Design the handle of a 200 W soldering iron that a robot carries. Distances run backward from the handle's front face.

A bought heating cartridge plugs in from the front. Its collar seats on the front face. Its stem is 7.9 mm across to 42 mm, then 5 mm to 57 mm, and enters a socket 10.4 mm across that lies from 45 to 82 mm. The socket goes in from behind and is shut in by a cable strain relief, M12 x 1.5 with an 8 mm thread.

A nut, M16 x 1, draws a sleeve against the cartridge, and the cartridge onto the front face; the sleeve ends 1 mm ahead of that face, and the nut reaches back to 8 mm. A slit clamp with a 22 mm bore, from 24 to 48 mm, holds the handle. After removal the handle must return to the same depth.

The tip, 68 mm ahead, reaches 500 °C and is pressed with up to 10 N. Quantity: 300 a year.

Heat travels back from a 500 °C tip toward the clamp and the socket, so the material should conduct badly. Stainless 303 conducts about a tenth as well as aluminium, and it turns well.

Every surface is round, so two chuckings on the lathe make it. The bore is 8 mm for the stem, then 10.5 mm from 45 mm on, where the step stops the socket. The last 10 mm are threaded M12. At 90 mm overall, the strain relief's 8 mm thread ends on the socket and holds it.

In front is the M16 x 1 thread, 8 mm long, with a 3 mm relief behind it where the threading tool runs out. The relief is 14.4 mm across, which still leaves a 3.2 mm wall.

The grip is 22 mm for the clamp. A collar, 25 mm across and 2 mm thick, starts at 48 mm and lands on the clamp's rear face, so the tip comes back to the same place.

The part in build123d (millimetres):

```python
"""Iron body. The iron's handle, with an M16 x 1 nose, a collar that stops on the holder, and an M12 thread for the strain relief, which shuts the socket in."""

from build123d import *

HOLDER_S = 92
HOLDER_H = 24
IRON_D, IRON_TOP, NOSE_S, NOSE_THREAD, IRON_BORE, IRON_COLLAR = 22, 158, 68, 16, 8, (25, 2)
IRON_SOCKET_BORE, IRON_SOCKET_S = 10.5, (113, 150)


def turned(profile, mode=Mode.ADD):
    """Revolves (diameter, z) points about z."""
    revolve(Face(Wire.make_polygon([(d / 2, 0, z) for d, z in profile])), Axis.Z, mode=mode)


length, nose, neck = IRON_TOP - NOSE_S, 8, 11
(collar, thick), stop, floor = IRON_COLLAR, HOLDER_S + HOLDER_H - NOSE_S, IRON_SOCKET_S[0] - NOSE_S
with BuildPart() as body:
    turned([(IRON_BORE, 0), (NOSE_THREAD - 1.6, 0), (NOSE_THREAD, 0.8), (NOSE_THREAD, nose), (NOSE_THREAD - 1.6, nose), (NOSE_THREAD - 1.6, neck), (IRON_D - 2, neck), (IRON_D, neck + 1),
            (IRON_D, stop), (collar, stop), (collar, stop + thick), (IRON_D, stop + thick), (IRON_D, length - 2), (IRON_D - 4, length),
            (12, length), (12, length - 10), (IRON_SOCKET_BORE, length - 10), (IRON_SOCKET_BORE, floor), (IRON_BORE, floor - 0.45)])

result = body.part
```
